A cleanroom box for wafers needs its lower shell, which carries a removable cassette and a hinged lid. 10,000 a year. Millimetres from the bench (z), centre plane (x) and cassette's middle, rearward (y).
- Lid joint: x ±216, y -196 to 192, corners R34; nose 168 wide, 20 forward; z 160, rising at 75° to 246 at y -110. Lid's groove: 4 to 9.3 inside the edge, 5.5 deep.
- Cassette, 5.1 kg: rails x ±87 to ±91.4, z 38; ends y -151 and 153.5 at x ±114.
- Hinges x ±132, axis y 201, z 248.5: 2.9 mm tapping screws, 12.4 into the shell, at -14.5 and 9.5, y 187.5, seat z 228; legs braced at -22.5 and 17.5, y 191, z 197 to 206.
- Latches x ±147: 3 mm pins, y -202.5, z 120.5; links 16.4 wide, 90 N.
- Open lid: 1.25 kg at y 338, z 430; empty box stands on 10°.
- Static-dissipative; washed at 60 °C.

The shell must locate a cassette, a lid, two hinges and two latches, so I mould it in one piece, in dissipative polypropylene that keeps its conductivity through washing. The walls are 3.5 mm thick with 1.5 degrees of draft.

- **Rim:** a tongue 4.5 mm high enters the lid's groove with at least 0.6 mm a side.
- **Cassette seat:** two thin sleepers carry the rails at z = 38. Guides and end stops leave about 1 mm of play, and their 60 degree ramps lead the cassette in.
- **Rear feet:** with the lid open, the joint centre of gravity lies near y = 142. Hollow feet reach to y = 250, so the box tips only at about 25 degrees.
- **Hinges:** screw bosses hang under the rim, and buttresses back the leaves' legs.
- **Latches:** paired 3 mm lugs stand 17 mm apart. At 90 N the pin presses on each with 45 / (3 x 3) = 5 MPa.

Slides form the lugs' holes and the space over the feet.

The part in build123d (millimetres):

```python
"""Base."""

from functools import cache
from math import radians, tan
from build123d import *

WALL, RIB, DRAFT = 3, 2.2, 0.6
HALF, FRONT, REAR, CORNER_R = 216, -196, 192, 34
LOW, HIGH = 160, 246
STEP_Y, STEP_ANGLE, STEP_LOW_R, STEP_HIGH_R = -110, 75, 26, 22
BAY, BAY_HALF, BAY_ANGLE, BAY_R = 20, 84, 65, (16, 6)
SKIRT = 9
COLLAR = 23
BASE_RIM = [(0, -SKIRT), (2.8, -SKIRT), (3.1, -WALL), (10, -WALL), (10, 0), (8.6, 0), (7.9, 4.5, 1), (5.2, 4.5, 1), (4.6, 0), (0.5, 0)]
BASE_INSET, BASE_DRAFT, BASE_R = 13, 1.5, 10
BASE_WALL = 3.5
FOOT, FOOT_INSET, FOOT_R = 3, 30, 14
SPUR_X, SPUR_WIDTH, SPUR_HEIGHT, SPUR_TOE, SPUR_WALL = 80, 24, 55, 250, 2.5  # the rear feet
FLOOR = FOOT + BASE_WALL
CHIN_TOP, CHIN_SLOPE, CHIN_R = 122, 14, 26
BED, PLAY, RAMP_ANGLE = 38, 1, 60  # the cassette's seat
GUIDE_Y, GUIDE_HEIGHT, LEAD_IN = 135, 11, 28
STOP_X, STOP_Z, STOP = 114, 103, 2.2
ROOF = 355
TOP = 344
END = 156
POST_X = 143
RAIL_X = 87
RAIL = 4.4
RECESS = 5
AXIS_Y = REAR + 9
AXIS_Z = HIGH + 2.5
HINGE_X = 132
KNUCKLE = 20
KNUCKLE_D = 14.5
FOOT_X = -2.5
HEEL_X = (FOOT_X - KNUCKLE, FOOT_X + KNUCKLE)
LEG = 52
LEG_LEAN = 3.8
LEG_PAD = 10
BUTTRESS, BUTTRESS_ROOT = 3.3, -35
SEAT = HIGH + COLLAR - AXIS_Z
SCREW_X = (FOOT_X - 12, FOOT_X + 12)
SCREW_Y = -13.5
BOSS_D = 7
PILOT_D = 2.3
PILOT_DEPTH = 14
LATCH_X, LUG_GAP, LUG, LUG_R, PIVOT_Y, PIVOT_Z = 147, 17, 3, 5.5, -202.5, 120.5
PIVOT_BORE = 3.3


def slope(angle):
    return tan(radians(angle))


def shape(corners):
    """A face through corners (u, v), or (u, v, radius) where they are round."""
    with BuildSketch() as sketch:
        Polygon(*[c[:2] for c in corners])
        for u, v, radius in (c for c in corners if len(c) == 3):
            fillet(sketch.vertices().sort_by_distance((u, v, 0))[0], radius)
    return sketch.face()


def both_sides(corners):
    return [*corners, *[(-c[0], *c[1:]) for c in reversed(corners)]]


def prism(corners, plane=Plane.YZ, half=300):
    with BuildPart() as part:
        extrude(plane * shape(corners), half, both=True)
    return part.part


def tapered(corners, start, end, angle):
    """A solid that has its corners at height start and narrows by angle toward height end."""
    face = Pos(0, 0, start) * shape(corners)
    with BuildPart() as part:
        extrude(face if face.normal_at().Z * (end - start) > 0 else -face, abs(end - start), taper=angle)
    return part.part


def plate(corners, x, thickness, z, angle):
    """An upright plate at x that has its thickness at height z, and thins upward by angle a side (downward if negative)."""
    ends = min(c[1] for c in corners) - 1, max(c[1] for c in corners) + 1
    wedge = both_sides([(thickness / 2 - (h - z) * slope(angle), h) for h in ends])
    return Pos(x, 0, 0) * (prism(corners) & prism(wedge, Plane.XZ))


def rim_corners(inset, corner=CORNER_R, bay=BAY_R):
    """The right half in plan: the bay's nose and root, then the front and rear corners."""
    nose = BAY_HALF - inset * slope(BAY_ANGLE / 2)
    return [(nose, FRONT - BAY + inset, bay[0] - inset), (nose + BAY / slope(BAY_ANGLE), FRONT + inset, bay[1] + inset),
            (HALF - inset, FRONT + inset, corner - inset), (HALF - inset, REAR - inset, corner - inset)]


def step_corners(lift):
    y = STEP_Y - lift * slope(STEP_ANGLE / 2)
    return [(y - (HIGH - LOW) / slope(STEP_ANGLE), LOW + lift, STEP_LOW_R - lift), (y, HIGH + lift, STEP_HIGH_R + lift)]


def above(lift):
    """All that lies over the joint face, lifted."""
    return prism([(-300, LOW + lift), *step_corners(lift), (300, HIGH + lift), (300, 500), (-300, 500)])


def shelf(inset, lift):
    """A stepped plate, one wall thick, that ties a rim to its shell."""
    return (prism(both_sides(rim_corners(inset)), Plane.XY, ROOF) & above(lift - WALL)) - above(lift)


def rim(section):
    *front, rear = rim_corners(0)
    corners = [(x, y, LOW, r) for x, y, r in front] + [(HALF, *c) for c in step_corners(0)] + [(*rear[:2], HIGH, rear[2])]
    start = (0, FRONT - BAY, LOW)
    with BuildPart() as part:
        with BuildLine():
            FilletPolyline(start, *[c[:3] for c in corners], (0, REAR, HIGH), radius=[c[3] for c in corners])
        sweep(Pos(start) * (Plane.YZ * shape(section)))
        mirror(about=Plane.YZ)
    return part.part


def leaf_face(depth, behind=0):
    """A point on the front of a hinge leaf, or behind it, at a depth under the axis."""
    return behind - KNUCKLE_D / 2 - depth * slope(LEG_LEAN), -depth


def hinge_seat(rim_depth, reach, length):
    """About the hinge's axis: two screw bosses with ribs to the wall for a leaf's foot, and two buttresses for its legs."""
    with BuildPart() as seat:
        with BuildSketch(Plane.XY.offset(-SEAT)):
            with Locations(*[(x, SCREW_Y) for x in SCREW_X]):
                Circle(BOSS_D / 2)
                Rectangle(RIB, reach, align=(Align.CENTER, Align.MAX))
        extrude(amount=SEAT - rim_depth, taper=-DRAFT)
        with Locations(*[(x, SCREW_Y, -SEAT) for x in SCREW_X]):
            Hole(PILOT_D / 2, PILOT_DEPTH)
        corners = [(REAR - AXIS_Y - 0.6, -rim_depth), leaf_face(LEG - LEG_PAD), leaf_face(LEG), (BUTTRESS_ROOT, -length),
                   (BUTTRESS_ROOT, 1 - SEAT), (SCREW_Y - reach, 1 - SEAT), (SCREW_Y - reach, -rim_depth)]
        add([plate(corners, x, BUTTRESS, -rim_depth, -DRAFT) for x in HEEL_X])
    return seat.part


HINGES = [Pos(x, AXIS_Y, AXIS_Z) for x in (-HINGE_X, HINGE_X)]
LUG_FRONT = [(FRONT, LOW - SKIRT), (PIVOT_Y - LUG_R, PIVOT_Z + 2), (PIVOT_Y - LUG_R + 0.1, PIVOT_Z - LUG_R, LUG_R)]


def base_inset(z):
    return BASE_INSET + (HIGH - z) * slope(BASE_DRAFT)


def tub(wall):
    """The base's body with the chin under the bay, less a wall all round."""
    top = HIGH + 5
    (x, y, r), _, *corners = rim_corners(base_inset(top) + wall, bay=(CHIN_R, 0))
    with BuildPart() as part:
        add(tapered(both_sides([(x, y, r), (x + 2 * BAY / slope(BAY_ANGLE), y + 2 * BAY)]), top, FLOOR, BASE_DRAFT))
        split(bisect_by=Plane((0, FRONT - BAY + base_inset(CHIN_TOP) + wall, CHIN_TOP), z_dir=(0, 1, slope(CHIN_SLOPE))))
        add(tapered(both_sides(corners), top, FOOT + wall, BASE_DRAFT))
        fillet(part.edges().group_by(Axis.Z)[0], BASE_R - wall)
    return part.part


def spur(wall):
    """A rear foot, less a wall. It reaches back under the open lid, so that the empty box stands when the lid falls to its stop."""
    root, toe, half = REAR - FOOT_INSET - 1 - wall, SPUR_TOE - wall, SPUR_WIDTH / 2 - wall
    plan = both_sides([(half, root), (half - 1, toe, 6 - wall)])
    side = [(root, 0), (SPUR_TOE, 0), (SPUR_TOE, 8 - wall), (REAR - base_inset(0), SPUR_HEIGHT - wall), (root, SPUR_HEIGHT - wall)]
    return tapered(plan, 0, SPUR_HEIGHT, DRAFT) & prism(side)


def behind_spur():
    """The room over a rear foot, which a slide forms; the rim's skirt is left out there."""
    front, top = REAR - FOOT_INSET - 1, HIGH - WALL
    plan = both_sides([(SPUR_WIDTH / 2 + 3, front), (SPUR_WIDTH / 2 + 10, 300)])
    return prism(plan, Plane.XY) & prism([(front, 0), (300, 0), (300, top + 2), (front, top)])


def cassette_seat():
    """The right half: a sleeper under the rail's ends, two guides beside it, and a stop before each end wall. Guides and stops rise in ramps."""
    x, face, z = RAIL_X + RAIL / 2, RAIL_X + RAIL + PLAY, BED + GUIDE_HEIGHT
    guide = [(x, FLOOR), (x, BED), (face, BED), (face + 0.1, z), (face + LEAD_IN, z + LEAD_IN * slope(RAMP_ANGLE), 0.5), (face + LEAD_IN + 1.5, FLOOR)]
    sleeper = both_sides([(GUIDE_Y + 11, FLOOR), (GUIDE_Y + 10, BED), (GUIDE_Y - 60, BED), (GUIDE_Y - 80, BED - 10)])
    ribs = [plate(sleeper, x, RIB, BED, DRAFT)]
    ribs += [Rot(0, 0, -90) * plate(guide, y, RIB + 0.4, BED, DRAFT) for y in (-GUIDE_Y, GUIDE_Y)]
    wing = RECESS * (POST_X - STOP_X) / (POST_X - RAIL_X)
    for way, rim_y, gap in ((-1, -FRONT, PLAY - wing), (1, REAR, PLAY)):
        wall = [rim_y - base_inset(h) - BASE_WALL + 1 for h in (FLOOR, LOW)]
        top = STOP_Z + (wall[1] - end_y(STOP_Z) - gap) * slope(RAMP_ANGLE)
        stop = [(end_y(FLOOR) + gap, FLOOR), (end_y(STOP_Z) + gap, STOP_Z), (wall[1], top), (wall[0], FLOOR)]
        ribs.append(plate([(way * y, h) for y, h in stop], STOP_X, STOP, STOP_Z, DRAFT - 0.1))
    return ribs


SPURS = [Pos(x, 0, 0) for x in (-SPUR_X, SPUR_X)]


@cache
def make_base():
    with BuildPart() as base:
        add(shelf(7, 0))
        add(rim(BASE_RIM))
        with Locations(*SPURS):
            add(behind_spur(), mode=Mode.SUBTRACT)
            add(spur(0) - spur(SPUR_WALL))
        add(tub(0) - above(0))
        # latch lugs
        back = FRONT + base_inset(0)
        lug = [(FRONT + 2, LOW - 1), (FRONT + 2, LOW - SKIRT), *LUG_FRONT, (back, PIVOT_Z - LUG_R), (back, LOW - 1)]
        add([plate(lug, x + side * (LUG_GAP + LUG) / 2, LUG, PIVOT_Z, -DRAFT) for x in (-LATCH_X, LATCH_X) for side in (-1, 1)])
        with Locations(*[(x, PIVOT_Y, PIVOT_Z) for x in (-LATCH_X, LATCH_X)]):
            Cylinder(PIVOT_BORE / 2, 2 * LUG_GAP, rotation=(0, 90, 0), mode=Mode.SUBTRACT)
        with Locations(*HINGES):
            add(hinge_seat(AXIS_Z - HIGH + 1, 11, 145))
        add(tub(BASE_WALL), mode=Mode.SUBTRACT)
        # foot: a standing rib all round
        middle, width, length = Pos(0, (FRONT + REAR) / 2, FOOT), 2 * (HALF - FOOT_INSET), REAR - FRONT - 2 * FOOT_INSET
        with BuildSketch(middle):
            RectangleRounded(width, length, FOOT_R)
            RectangleRounded(width - 2 * RIB, length - 2 * RIB, FOOT_R - RIB, mode=Mode.SUBTRACT)
        extrude(amount=-FOOT)
        with BuildSketch(middle):
            Rectangle(width - RIB, RIB)
            Rectangle(RIB, length - RIB)
            Circle(WALL)
        extrude(amount=-FOOT / 2)
        seat = cassette_seat()
        add([*seat, *[rib.mirror(Plane.YZ) for rib in seat]])
    return base.part


def end_y(z):
    return END - (TOP - z) * slope(DRAFT)


result = make_base()
```
